- The middle upright between a cabinet's two bays, standing between a bottom and a top 664 apart, both 390 deep.
- Datum: front edge (y) and lower end (z).
- Both ends: connector bolts at y = 56 and 312, reaching 34 in, locked by 15 mm cams; 8 × 30 dowels at y = 88 and 280, 11 deep in the neighbour.
- Left face: a 16 mm fixed shelf centred at z = 496, with bolts and dowels at the same y; a drawer runner at z = 584, screws at y = 56, 184 and 280; a door stop at z = 467, screws at y = 36 and 50; a wall bracket at z = 456, screws at y = 352 and 376.
- Right face: a loose shelf with its underside at z = 324, carrying 150 N, on 5 mm pins at y = 56 and 312; a door stop at z = 610, screws at y = 36 and 50.
- 3 mm backs centred on y = 368: right bay full height, left bay above the fixed shelf.
- About 280 N from above. 10,000 a year.

Strength is no issue here: 280 N on a 16 × 390 section is under 0.05 MPa. The work is to fit two bays' fittings into one thickness.

I take 16 mm MDF, 664 long, bored and grooved on a CNC router. The end cams open on the right face, in bores 12.5 deep that leave 3.5 of board. The left face takes the fixed shelf's bolts and dowels, in bores 12 and 11 deep. Screw pilots are 2.5 across and 13 deep, so none breaks through.

The two back grooves lie opposite each other. At 5 deep each, they leave a 6 mm web. The left one starts at about z = 497, below the fixed shelf's upper face, so the open bay below has no groove.

The shelf pins get three heights, 64 apart, with the middle one at 324. The bores are 8 deep.

The part in OpenSCAD (millimetres):

```openscad
// Divider.

$fn = 96;

BOARD = 16;
EDGE_R = 1;
GROOVE_W = 3.5;
GROOVE_DEEP = 5;
BAY_H = 664;
DEPTH = 390;
LOW_BAY_H = 488;
DRAWER_BAY_H = BAY_H - LOW_BAY_H - BOARD;
BACK_Y = 368;
GRID = 32;
SYSTEM_D = 5;
ROWS = [56, 312];
DOWEL_ROWS = [ROWS[0] + GRID, ROWS[1] - GRID];
CAM_D = 15;
CAM_REACH = 34;
BOLT_BORE = 8;
CAM_DEEP = 12.5;
BOLT_THREAD = 11;
DOWEL = [8, 30, 11];  // diameter, length, depth in the face
PILOT_D = 2.5;  // for 3.5 and 4 mm screws
PILOT_DEEP = 13;
SHELF_Z = (BAY_H - BOARD) / 2;  // two equal rows for A4 lever-arch binders, 320 high
SUPPORT_DEEP = 8;
SETBACK = 2;
FRONT_BACK = SETBACK + BOARD;
STOP_Z = [467, 610];  // on the divider's left and right face
STOP_HOLES = [16, 30];
BUFFER_H = 2;
WALL_GAP = 30;  // from the cabinet's back to the wall: room for a skirting board
BRACKET_Z = 456;
BRACKET_HOLES = [44, 68];
RUNNER_ROWS = [ROWS[0], ROWS[0] + 4 * GRID, ROWS[0] + 7 * GRID];
DRAWER_Z = BAY_H - DRAWER_BAY_H / 2;
eps = 0.01;

// face: -1 for the left face, 1 for the right; points are [y, z]
module face_bore(face, points, d, depth) {
    for (p = points)
        translate([face * BOARD / 2, p[0], p[1]])
            rotate([0, -face * 90, 0])
                translate([0, 0, -eps])
                    cylinder(d = d, h = depth + eps);
}

module end_bore(length, rows, d, depth) {
    for (y = rows, z = [-eps, length - depth])
        translate([0, y, z])
            cylinder(d = d, h = depth + eps);
}

function stop_points(face) =
    [for (y = STOP_HOLES) [FRONT_BACK + BUFFER_H + y, STOP_Z[face < 0 ? 0 : 1]]];

module back_groove(face, start, end = BAY_H) {
    hull()
        face_bore(face, [[BACK_Y, start], [BACK_Y, end]], GROOVE_W, GROOVE_DEEP);
}

module upright(length, face) {
    cams = [for (z = [CAM_REACH, length - CAM_REACH], y = ROWS) [y, z]];
    difference() {
        linear_extrude(length)
            offset(r = EDGE_R)
                offset(delta = -EDGE_R)
                    translate([-BOARD / 2, 0])
                        square([BOARD, DEPTH]);
        face_bore(face, cams, CAM_D, CAM_DEEP);
        end_bore(length, ROWS, BOLT_BORE, CAM_REACH);
        end_bore(length, DOWEL_ROWS, DOWEL[0], DOWEL[1] - DOWEL[2] + 1);
    }
}

// Bores and groove for the fixed shelf, the drawer runner and the back above the shelf.
module drawer_bay(face) {
    z = LOW_BAY_H + BOARD / 2;
    face_bore(face, [for (y = ROWS) [y, z]], SYSTEM_D, BOLT_THREAD + 1);
    face_bore(face, [for (y = DOWEL_ROWS) [y, z]], DOWEL[0], DOWEL[2]);
    face_bore(face, [for (y = RUNNER_ROWS) [y, DRAWER_Z]], PILOT_D, PILOT_DEEP);
    back_groove(face, LOW_BAY_H + BOARD - GROOVE_DEEP);
}

pins = [for (y = ROWS, n = [-2, 0, 2]) [y, SHELF_Z + n * GRID]];
brackets = [for (y = BRACKET_HOLES) [DEPTH + WALL_GAP - y, BRACKET_Z]];

difference() {
    upright(BAY_H, 1);
    drawer_bay(-1);
    back_groove(1, 0);
    face_bore(1, pins, SYSTEM_D, SUPPORT_DEEP);
    face_bore(-1, concat(stop_points(-1), brackets), PILOT_D, PILOT_DEEP);
    face_bore(1, stop_points(1), PILOT_D, PILOT_DEEP);
}
```
